Pipes may drip on this indoor transformer, and its cover must keep the water from live parts while warm air leaves below it at front and rear. Measure in mm from the middle of the case, in the plane of the side walls' top edges, z up.

- The case is 660 wide and 478 deep outside; the cover rests on the side walls.
- 1/4-20 screws enter the side walls from left and right at y ±173, z −17.5.
- Slotted spreaders between the side walls let their upper ends be set to the cover's width.
- Bolt heads inside reach z −2.
- The outlets are 584 wide. Below each, a drip strip has its upper edge at y ±187, z −97.5.
- Drops leaving the cover's edge at up to 40° from the vertical must land on the strip.
- Each outlet keeps at least 0.033 m² open.
- The cover comes off for every lift.
- Yearly quantity: 3,000.

A shallow pan with an unbroken top sheds the drips: 1.5 mm DC01, punched on a turret, folded and powder coated.

The skirts are 40 mm deep. They end 59 mm above the drip strips' edges and 54 mm outside them, so a drop must slant by more than 40° to get past. The slanting gap of 80 mm leaves 80 × 584 = 0.047 m² for air at each outlet.

Inside, the pan is 663 × 483 mm, which leaves 1.5 mm at each side wall. Round each screw the skirt is embossed inward by the same 1.5 mm. That leaves 660 mm between the seats, with no play for coating and folding errors, so the side walls are set to the cover before their spreaders are tightened. The seats centre the cover, and the screws pull on solid contact without bending the skirt.

Front and rear skirts lap the ends of the side skirts with a 0.3 mm gap. The seams and the small bend reliefs at the corners lie outside the 660 × 478 mm case, so water that enters there runs down the outside.

The model, in FreeCAD:

```python
"""Cover. A pan whose front and rear skirts lap the corners; the top's upper face is z = 0, 1.5 above the brief's datum."""

import FreeCAD as App
import Part
from FreeCAD import Vector

WIDTH = 660
HEIGHT = 997
PANEL_T = 1.5
COVER_PLAY = 1.5  # a side: the cover lies flat on the sides' edges, and seats embossed round its screws centre it
COVER_W, COVER_D, SKIRT_H, CORNER_GAP = WIDTH + 2 * (COVER_PLAY + PANEL_T), 486, 40, 0.3  # the corners keep their seam and bend relief
COVER_SCREW_Y, COVER_SCREW_Z = 173, 978
SCREW_CLEAR = 8
SEAT_D = 15
BOTH = (-1, 1)


def rounded(width, length, top, radius):
    """A block from the skirts' lower edge up to top, its two upper edges along y rounded."""
    block = Part.makeBox(width, length, top + SKIRT_H, Vector(-width / 2, -length / 2, -SKIRT_H))
    edges = [e for e in block.Edges
             if abs(e.CenterOfMass.z - top) < 1e-4 and abs(abs(e.CenterOfMass.x) - width / 2) < 1e-4]
    return block.makeFillet(radius, edges)


def bent(width, length, thickness):
    """A sheet along y with both sides bent down into skirts."""
    outside = rounded(width, length, 0, 2 * thickness)
    inside = rounded(width - 2 * thickness, length, -thickness, thickness)
    return outside.cut(inside)


t, corner = PANEL_T, 2 * PANEL_T
front_rear = bent(COVER_D, COVER_W - 2 * corner, t).rotated(Vector(0, 0, 0), Vector(0, 0, 1), 90)
sides = bent(COVER_W, COVER_D - 2 * corner, t)

skirts = []
side_d = COVER_D - 2 * (t + CORNER_GAP)
for s in BOTH:
    skirts.append(Part.makeBox(COVER_W, t, SKIRT_H - corner,
                               Vector(-COVER_W / 2, s * (COVER_D - t) / 2 - t / 2, -SKIRT_H)))
    skirts.append(Part.makeBox(t, side_d, SKIRT_H - corner,
                               Vector(s * (COVER_W - t) / 2 - t / 2, -side_d / 2, -SKIRT_H)))
cover = front_rear.multiFuse([sides] + skirts).removeSplitter()

for s in BOTH:
    for k in BOTH:
        seat = Vector(s * COVER_W / 2, k * COVER_SCREW_Y, COVER_SCREW_Z - HEIGHT)
        inward = Vector(-s, 0, 0)
        boss = Part.makeCone(SEAT_D / 2 + COVER_PLAY, SEAT_D / 2, COVER_PLAY, seat + inward * t, inward)
        dimple = Part.makeCone(SEAT_D / 2 + COVER_PLAY, SEAT_D / 2, COVER_PLAY, seat, inward)
        hole = Part.makeCylinder(SCREW_CLEAR / 2, 2 * (t + COVER_PLAY), seat, inward)
        cover = cover.fuse(boss).cut(dimple).cut(hole)

result = cover.removeSplitter()
Part.show(result)
```
